- Job: carries the crank shaft's two ball bearings in the post of an exercise machine.
- Datum: the post's middle plane.
- Bearings: 6005 with snap ring, 25 x 47 x 12 mm. Their outer faces lie 44 mm to the left and 30 mm to the right. Each snap ring is 52.7 mm across, and its inner side is 3.2 mm in from the bearing's outer face.
- Post: steel tube, 70 mm fore and aft, 30 mm wide, 2 mm wall. The shaft crosses it squarely on its centreline.
- A pulley with a 60 mm opening turns round the right-hand end.
- Load: up to 4.2 kN radially on one bearing, reversing with each tread.
- The bearings must stay in line after the frame is made.
- 20,000 a year.

The snap rings do the locating, so the housing needs no inner shoulders. It is a plain tube whose two ends are ground 67.6 mm apart for the rings to lie on, and one bore runs straight through.

I use S355 tube, 56 mm outside with a 5 mm wall. It welds readily to the post and clears the pulley's opening by 2 mm all round. It also leaves nearly 7 mm of the post's side wall on either side of the hole.

Welding would distort finished seats. The tube is therefore welded into the post first and bored afterwards in one set-up, to 46.99 mm, a light press fit on the 47 mm bearings. About 4.5 mm of wall remains round them.

The part in FreeCAD (millimetres):

```python
"""Bearing housing."""

import FreeCAD as App
import Part
from FreeCAD import Vector

HOUSING_TUBE = (56, 5)
PRESS_FIT = 0.01
BEARINGS_X = (-44, 30)
SEAT_D = 47
SNAP_RING = (52.7, 1.1, 3.2)
HOUSING_X = (BEARINGS_X[0] + SNAP_RING[2], BEARINGS_X[1] - SNAP_RING[2])

length = HOUSING_X[1] - HOUSING_X[0]
base = Vector(0, 0, HOUSING_X[0])

tube = Part.makeCylinder(HOUSING_TUBE[0] / 2, length, base)
bore = Part.makeCylinder((SEAT_D - PRESS_FIT) / 2, length + 2, base - Vector(0, 0, 1))

result = tube.cut(bore)
Part.show(result)
```
